We need the strip of outer cover that closes each end of a robot's body between its skirt and the scanner slot. Heights are from the floor, depths from the robot's middle. The skirt ends at 358.5 mm, and nothing may stand above 437 mm, where the slot begins. Side covers adjoin at seams 147 mm either side of the centreline. The surface must run on from theirs: 514 mm out up to a height of 383 mm, 506 mm at 396, 500 mm at 420 and upright above that, all crowned in plan to a 700 mm radius. Black ABS parts are cemented to its inside. It must match the painted side covers, takes knocks indoors, and is needed 120 times a year.

The surface is curved in plan and stepped in height, which folded sheet can't follow, and 120 a year are too few for an injection mould. So it is thermoformed from ABS, which also takes the cement of the parts behind it.

The mould pulls straight out of the robot's end. In that direction the piece is only about 30 mm deep: 14 mm from the steps and 16 mm from the crown. No face undercuts, so a simple one-part mould will do.

The wall is 3 mm. The three creases stiffen the strip along its length. It is trimmed to 293.5 mm wide, which leaves 0.25 mm to each seam line, and from 359 to 437 mm in height. That gives a 0.5 mm gap above the skirt and a clean lower edge to the slot. There are no screw holes in the visible face. It is painted after trimming.

The model, in CadQuery:

```python
"""Band."""

import math
import cadquery as cq

FAR = 1400  # a cutter that reaches past any piece
WALL, SEAM_GAP = 3, 0.5
CROWN = 700  # radius of both ends in plan
WAIST = 359
SEAM_X = 147  # between the side shells and the middle panels
SLOT_LOW = 437
BAND = [(WAIST, 290, -514, 514, 140), (383, 290, -514, 514, 140), (396, 287, -506, 506, 137), (420, 286, -500, 500, 136), (484, 286, -500, 500, 136)]


def plan(z, half, rear, front, corner):
    """An outline with straight sides, round corners and crowned ends."""
    lean = math.asin((half - corner) / (CROWN - corner))
    turn = math.pi / 2 - lean
    ends = []
    for end, way in ((rear, -1), (front, 1)):
        y = end - way * (CROWN - (CROWN - corner) * math.cos(lean))
        side, middle, bend = (
            (half - corner + corner * math.cos(a), y + way * corner * math.sin(a))
            for a in (0, turn / 2, turn)
        )
        ends.append((side, middle, bend, (0, end)))
    (side_0, middle_0, bend_0, tip_0), (side_1, middle_1, bend_1, tip_1) = ends
    other = lambda p: (-p[0], p[1])
    return (
        cq.Workplane("XY", origin=(0, 0, z))
        .moveTo(*side_0)
        .lineTo(*side_1)
        .threePointArc(middle_1, bend_1)
        .threePointArc(tip_1, other(bend_1))
        .threePointArc(other(middle_1), other(side_1))
        .lineTo(*other(side_0))
        .threePointArc(other(middle_0), other(bend_0))
        .threePointArc(tip_0, bend_0)
        .threePointArc(middle_0, side_0)
        .close()
        .val()
    )


def inset(row, side, rear=None, front=None):
    """A plan's sizes, drawn in by so much."""
    rear, front = rear or side, front or side
    return (row[0] - side, row[1] + rear, row[2] - front, *(r - side for r in row[3:]))


def lofted(rows):
    return cq.Workplane(obj=cq.Solid.makeLoft([plan(*row) for row in rows], True))


def leans(rows):
    """For each step between two rows: how far the side, the rear and the front lean in, in radians."""
    return [[math.atan2(way * (a[k] - b[k]), b[0] - a[0]) for k, way in ((1, 1), (2, -1), (3, 1))] for a, b in zip(rows, rows[1:])]


def inner_row(row, below, above, drop=None):
    """The row one wall further in, at a crease between two sets of leans."""
    if drop is None:
        drop = max((WALL * math.sin((a + b) / 2) / math.cos((a - b) / 2) for a, b in zip(below, above)), key=abs)
    steps = [sum((WALL - drop * math.sin(t)) / math.cos(t) for t in pair) / 2 for pair in zip(below, above)]
    return (row[0] - drop, *inset(row[1:], *steps))


def inner_rows(rows):
    """The room within the band: it starts just below the waist and ends upright."""
    steps = leans(rows)
    creases = [inner_row(row, a, b) for row, a, b in zip(rows[1:-2], steps, steps[1:])]
    upright = inset(rows[-1][1:], WALL)
    return [inner_row(rows[0], steps[0], steps[0], 1), *creases, (rows[-2][0], *upright), (rows[-1][0], *upright)]


# the rear middle panel's share of the band
middle = (
    cq.Workplane("XY")
    .box(2 * SEAM_X - SEAM_GAP, FAR, SLOT_LOW, centered=(True, False, False))
    .translate((0, -FAR, 0))
)

band = lofted(BAND).cut(lofted(inner_rows(BAND))).intersect(middle)

result = band
```
